Each side of a robot's forearm is closed by a cast cover, and the joint between them needs a flat seal against dust and oil mist. With x along the forearm and y up from its centreline, the joint starts at a straight edge at x = 122.2, with y = ±47.5; straight lines lead to y = ±48.5 at x = 191, then arcs of R250 about (195, ∓201.5), R70 about (292, ∓33) and R24 about (328, 0), joined by tangents. The cover's rim is 3.5 mm wide, with bosses of about 5.7 mm radius round M3 screws at (130, ±37), (175, ±43.3), (240, ±39.5), (307, ±30.6) and (346.8, 0); covers come off for belt service, and 1,600 seals are needed a year.

The cover's rim is narrow, so the seal is a thin band with an eye at each screw. It runs 0.2 mm inside the outline and is 3.3 mm wide, 3.5 at the straight end. Each eye has a 4.8 mm radius, which lies on the cover's boss, and a Ø3.2 hole that the M3 screw fills closely. The nine screws keep the limp band on its line while the cover is fitted. Radii of 1.5 mm where eye meets band stop tears from starting there.

Nitrile resists the oil. At 1 mm thick it can give about 0.2 mm under the screws and take up small errors of the two milled faces.

Outline and screws are symmetrical about the centreline, so one shape serves both sides of the forearm. A single steel-rule die cuts it from sheet in one stroke.

The part in build123d (millimetres):

```python
"""Forearm gasket."""

import math
from build123d import *

GASKET = 1
ROOT_FRONT = 121.4
FOREARM_OUTLINE = [(90, -22, 25), (195, 201.5, 250), (292, 33, 70), (328, 0, 24), (292, -33, 70), (195, -201.5, 250), (90, 22, 25)]
FOREARM_COVER_WALL = 3.5
FOREARM_COVER_SCREWS = [(130, 37, 180), (175, 43.3, 90), (240, 39.5, 80), (307, 30.6, 78), (346.8, 0, 0), (307, -30.6, -78), (240, -39.5, -80),
                        (175, -43.3, -90), (130, -37, 180)]


def polar(radius, angle, centre=(0, 0)):
    return (centre[0] + radius * math.cos(math.radians(angle)), centre[1] + radius * math.sin(math.radians(angle)))


def bends(circles, inset=0):
    """Each circle of an outline with the angle at which the tangent from the one before touches it, and the sweep to where the tangent to the next leaves it."""
    leaves = [math.degrees(math.atan2(b[1] - a[1], b[0] - a[0]) - math.acos((a[2] - b[2]) / math.dist(a[:2], b[:2])))
              for a, b in zip(circles, circles[1:] + circles[:1])]
    sweeps = [(out - come) % 360 - 360 * (c[2] < 0) for c, come, out in zip(circles, leaves[-1:] + leaves, leaves)]
    return [(c[:2], c[2] - inset, out - sweep, sweep) for c, out, sweep in zip(circles, leaves, sweeps)]


def outline(circles, inset=0):
    """The face inside arcs and tangents drawn anticlockwise round the circles (u, v, r)."""
    if len(circles) == 1:
        return Face(Wire.make_circle(circles[0][2] - inset, Plane(circles[0][:2])))
    arcs = [[polar(r, first + sweep * part, centre) for part in (0, 0.5, 1)] for centre, r, first, sweep in bends(circles, inset)]
    return Face(Wire([edge for arc, after in zip(arcs, arcs[1:] + arcs[:1])
                      for edge in (Edge.make_three_point_arc(*arc), Edge.make_line(arc[2], after[0]))]))


FOREARM_COVER_HOLES = [screw[:2] for screw in FOREARM_COVER_SCREWS]


def gasket(circles, window, holes, screw, boss=0, back=None):
    """A flat ring with an eye at each screw. back: where it ends in a straight bar."""
    with BuildSketch() as inside:
        add(window)
        if back:
            split(bisect_by=Plane.YZ.offset(back + 3.5))
        if boss:
            with Locations(*holes):
                Circle(boss, mode=Mode.SUBTRACT)
            largest = inside.faces().sort_by(SortBy.AREA)[-1]
            fillet([v for v in largest.vertices() if any(abs(math.dist((v.X, v.Y), hole) - boss) < 0.01 for hole in holes)], 1.5)
    with BuildSketch() as ring:
        add(outline(circles, 0.2))
        if back:
            split(bisect_by=Plane.YZ.offset(back))
        add(inside.sketch.faces().sort_by(SortBy.AREA)[-1], mode=Mode.SUBTRACT)
        with Locations(*holes):
            Circle(screw / 2 + 0.1, mode=Mode.SUBTRACT)
    extrude(ring.sketch, GASKET)


with BuildPart() as rubber:
    gasket(FOREARM_OUTLINE, outline(FOREARM_OUTLINE, FOREARM_COVER_WALL), FOREARM_COVER_HOLES, 3, 4.8, ROOT_FRONT + 0.8)

result = rubber.part
```
